Each end of two 2 mm hardened gear pins needs a seat in the nylon parts of a steering servo. The holes in the nylon are 3.4 mm across and 1.4 mm deep. The pin should be snug, because any play there becomes play between gears.

The worst pin end pushes sideways with about 120 N at stall. The end face of a steel pinion, 4.1 to 5.4 mm across, runs against the seat at up to 5,700 rpm with light thrust, and must stay 0.3 mm clear of the nylon. It's greased, at -10 to 60 °C. There are four in a servo, so 80,000 a year.

On the bare nylon, a 2 mm pin in a hole 1.4 mm deep would press with 120 / (2 x 1.4) = 43 MPa. A bush with a 3.4 mm shank, 1.3 mm long, brings that down to 27 MPa and gives the pinion a metal face to run on.

It is turned from brass C360 bar, which cuts fast at 80,000 a year and runs well against steel. The bore is reamed to 2 mm for a snug pin. The shank is knurled to 3.43 mm, so it bites into its hole, and ends 0.1 mm short of the bottom so that the flange always seats.

The flange is 0.3 mm thick, which sets the pinion's distance from the nylon, and 4.4 mm across. The outside edges are broken by 0.1 mm. Those of the bore are drawn sharp and only deburred, as the pins have their own chamfer.

The model, in OpenSCAD:

```openscad
// Bush.

$fn = 96;

pin_d = 2;
bush_d = 3.4;  // the shank's knurl, drawn plain, bites into the nylon
bush_l = 1.3;
bush_tight = 0.03;
flange_d = 4.4;
flange_t = 0.3;

break = 0.1;  // on turned edges

module bush() {
    bore_r = pin_d / 2;
    flange_r = flange_d / 2;
    shank_r = (bush_d + bush_tight) / 2;
    top = flange_t + bush_l;

    rotate_extrude()
        polygon([
            [bore_r, 0],
            [flange_r - break, 0],
            [flange_r, break],
            [flange_r, flange_t - break],
            [flange_r - break, flange_t],
            [shank_r, flange_t],
            [shank_r, top - break],
            [shank_r - break, top],
            [bore_r, top]
        ]);
}

bush();
```
